- Takes a 4 mm banana plug on top of a waste bottle cap and passes earth to a wire rope that hangs in the liquid.
- z = 0 is the cap's top face, on the post's axis.
- Hole in the PTFE cap: 7.5 mm reamed to z -10.5, then 7.3 mm to a floor at z -11; M6 thread from there to z -28; 5 mm hole below.
- Rope: 0.9 mm, stainless 316, arriving from below.
- A cover tube, 5.5 mm bore and 37.5 mm long, slides over the post and stands on the cap.
- Vapour and liquid must not pass, however the post is turned.
- Loads at the top: 20 N upward, 50 N sideways.
- Lower end meets solvents and dilute acids.
- It should come out from above with a common tool.
- Quantity: 3,000 yearly.

One piece of metal from plug to rope avoids a joint in the earth path. I choose 316 for the acids and turn both ends from bar.

The socket is 4 mm by 20 mm deep and blind, so nothing leaks through it. Outside, a 7.6 mm land is 0.1 mm tight in the reamed hole and seals at any angle; a 1 mm lead starts it. The M6 stem below holds the pull, with a relief groove where the thread ends.

The shank is 5.6 mm, a light press in the cover. It is solid at the cap's face, where 50 N at 35.5 mm makes 1,775 N mm and 103 MPa, about half of yield. The relief groove is thinner, at 4.6 mm, so the knock has to be tested.

At the bottom, a 2.5 mm barrel with a 1 mm hole, 6 mm deep, is crimped on the rope. A 1.5 mm slot in the top takes a 5 mm screwdriver, which fits inside the cover.

The part in build123d (millimetres):

```python
"""Ground post. Z = 0 is its shoulder, on the hole's floor, 11 mm below the cap's top face."""

from math import radians, tan
from build123d import *

STEM_D = 6
EDGE_BREAK = 0.3
POST_SUNK = 11
COVER_D = 8
POST_D, POST_H = 5.6, 35.5  # height above the cap
POST_L = POST_H + POST_SUNK
SOCKET_D, SOCKET_DEPTH, SOCKET_MOUTH = 4, 20, 4.6  # for a 4 mm banana plug
SOCKET_DRILL, SOCKET_DRILL_DEPTH = 3.8, 21
SLOT_W, SLOT_DEPTH = 1.5, 1.5  # for a 5 mm screwdriver
LAND_D, LAND_LEAD_D, LAND_LEAD = 7.6, 7, 1  # seals in the cap's reamed hole
STEM_L, STEM_LEAD, RELIEF_D, RELIEF_W = 15, 0.7, 4.6, 2
BARREL_D, BARREL_L, BARREL_BORE, CRIMP_L = 2.5, 7, 1, 6  # crimped on the rope
POST_END = -STEM_L - BARREL_L


def half_section(*points):
    """The outline of a round feature, from (diameter, height) pairs."""
    with BuildLine() as outline:
        Polyline([(d / 2, z) for d, z in points], close=True)
    return Face(outline.wire())


def corners(sketch, *points):
    """The corners of a half section at these (diameter, height) pairs."""
    return [sketch.vertices().sort_by_distance((d / 2, z, 0))[0] for d, z in points]


def revolved(*points):
    """A round body about Z, from (diameter, height) pairs."""
    with BuildPart() as body:
        with BuildSketch(Plane.XZ):
            add(half_section(*points))
        revolve(axis=Axis.Z)
    return body.part


def drill_point(d):
    return d / 2 / tan(radians(59))


socket = revolved((0, 0), (SOCKET_MOUTH, 0), (SOCKET_D, (SOCKET_D - SOCKET_MOUTH) / 2), (SOCKET_D, -SOCKET_DEPTH),
                  (SOCKET_DRILL, -SOCKET_DEPTH), (SOCKET_DRILL, -SOCKET_DRILL_DEPTH), (0, -SOCKET_DRILL_DEPTH - drill_point(SOCKET_DRILL)))
rope_hole = revolved((0, 0), (BARREL_BORE + EDGE_BREAK, 0), (BARREL_BORE, EDGE_BREAK / 2), (BARREL_BORE, CRIMP_L),
                     (0, CRIMP_L + drill_point(BARREL_BORE)))
with BuildPart() as post:
    with BuildSketch(Plane.XZ) as rod:
        add(half_section((0, POST_END), (BARREL_D, POST_END), (BARREL_D, -STEM_L), (STEM_D, -STEM_L), (STEM_D, -RELIEF_W),
                         (RELIEF_D, -RELIEF_W), (RELIEF_D, 0), (LAND_LEAD_D, 0), (LAND_D, LAND_LEAD), (LAND_D, POST_SUNK),
                         (POST_D, POST_SUNK), (POST_D, POST_L), (0, POST_L)))
        chamfer(corners(rod, (STEM_D, -STEM_L)), STEM_LEAD)
        chamfer(corners(rod, (POST_D, POST_L)), EDGE_BREAK)
    revolve(axis=Axis.Z)
    with Locations((0, 0, POST_L)):
        add(socket, mode=Mode.SUBTRACT)
        Box(COVER_D, SLOT_W, 2 * SLOT_DEPTH, mode=Mode.SUBTRACT)
    with Locations((0, 0, POST_END)):
        add(rope_hole, mode=Mode.SUBTRACT)

result = post.part
```
